A vacuum interrupter for 40.5 kV has a housing of two equal insulating tubes, end to end, with a metal shield's flange between them. This is the tube; with six in a breaker we need 3,000 a year.

Measure from the end that meets the cap. There a thin metal rim, 102 inside and 105 outside, stands on edge. At 88 the tube meets the shield's flange, 110 across. Both joints are made in a vacuum furnace and must hold 0.0001 Pa for the breaker's life. The shield's wall, 90 across, runs inside the tube without touching it. It turns out into the flange in a bend, whose radius on the tube's side is 5.

The open interrupter sees 185 kV impulse, of which each tube takes about half. Outside, the tube is embedded in silicone and resin, not air. These need 14 of the radius inside a resin surface 140 across.

The tube must insulate, stay gas-tight and survive brazing, which rules out plastics. Alumina does all three, and its ends can be metallised so that braze wets them. It is pressed, fired and then ground on the ends, because firing alone doesn't leave them flat enough for a tight joint.

The tube is 110 outside and 96 inside. That matches the flange, leaves 3 round the shield's wall, and stays within the 112 that silicone and resin allow. The 7 mm wall gives the cap's rim, 102 to 105, a land with room on both sides.

At 88 long, half the impulse is 92.5 kV / 88 mm = 1.05 kV/mm along the surface. That would be too much in open air, but there is vacuum inside and solid insulation outside.

All four edges are chamfered, since sharp ceramic edges chip. Outside, 0.8 is enough. At the bore that is too small. The end face would start at 97.6 across, but the shield's bend runs out only at 90 + 2 x 5 = 100, and at 97.6 it still stands 0.15 proud of the flange. The tube would sit on the bend and not flat on the flange, and the joint might leak. So the chamfers at both ends of the bore are 2.2: the face starts at 96 + 2 x 2.2 = 100.4, clear of the bend and still 0.8 inside the cap's rim. Both ends are alike, so the tube can't be fitted the wrong way round.

CAD program (build123d, mm):

```python
"""Ceramic."""

from build123d import *

ZERO = Vector(0, 0)
BOTTLE_D = 110
CERAMIC_BORE = 96
CERAMIC_LONG = 88
CERAMIC_EDGE = 0.8
CERAMIC_MOUTH = 2.2  # the bore's chamfers clear the bend of the shield's flange


def outline(corners, datum=ZERO):
    """A polygon through (u, v) or (u, v, corner radius), measured from the datum."""
    points = [Vector(c[0], c[1]) - datum for c in corners]
    with BuildSketch() as sketch:
        Polygon(*points, align=None)
        for radius in {c[2] for c in corners if len(c) > 2}:
            rounded = [p for p, c in zip(points, corners) if c[2:] == (radius,)]
            fillet([v for v in sketch.vertices() if any((Vector(v) - p).length < 1e-4 for p in rounded)], radius)
    return sketch.sketch


def half_section(corners, datum=0):
    """The outline (r, z) of a round piece, ready to revolve about z."""
    return Plane.XZ * outline(corners, Vector(0, datum))


def stepped(steps, bore=0, start=0, edge=0.5, mouth=0):
    """Half section of a turned piece from (diameter, length) steps, with chamfers on both ends and both mouths of its bore."""
    corners, z = [], start
    for diameter, length in steps:
        corners += [(diameter / 2, z), (diameter / 2, z + length)]
        z += length
    if edge:
        first, last = corners[0][0], corners[-1][0]
        corners = [(first - edge, start), (first, start + edge), *corners[1:-1], (last, z - edge), (last - edge, z)]
    inside = [(bore / 2, z - mouth), (bore / 2, start + mouth)] if mouth else []
    return half_section([(bore / 2 + mouth, start), *corners, (bore / 2 + mouth, z), *inside])


with BuildPart() as ceramic:
    revolve(stepped([(BOTTLE_D, CERAMIC_LONG)], CERAMIC_BORE, edge=CERAMIC_EDGE, mouth=CERAMIC_MOUTH), Axis.Z)

result = ceramic.part
```
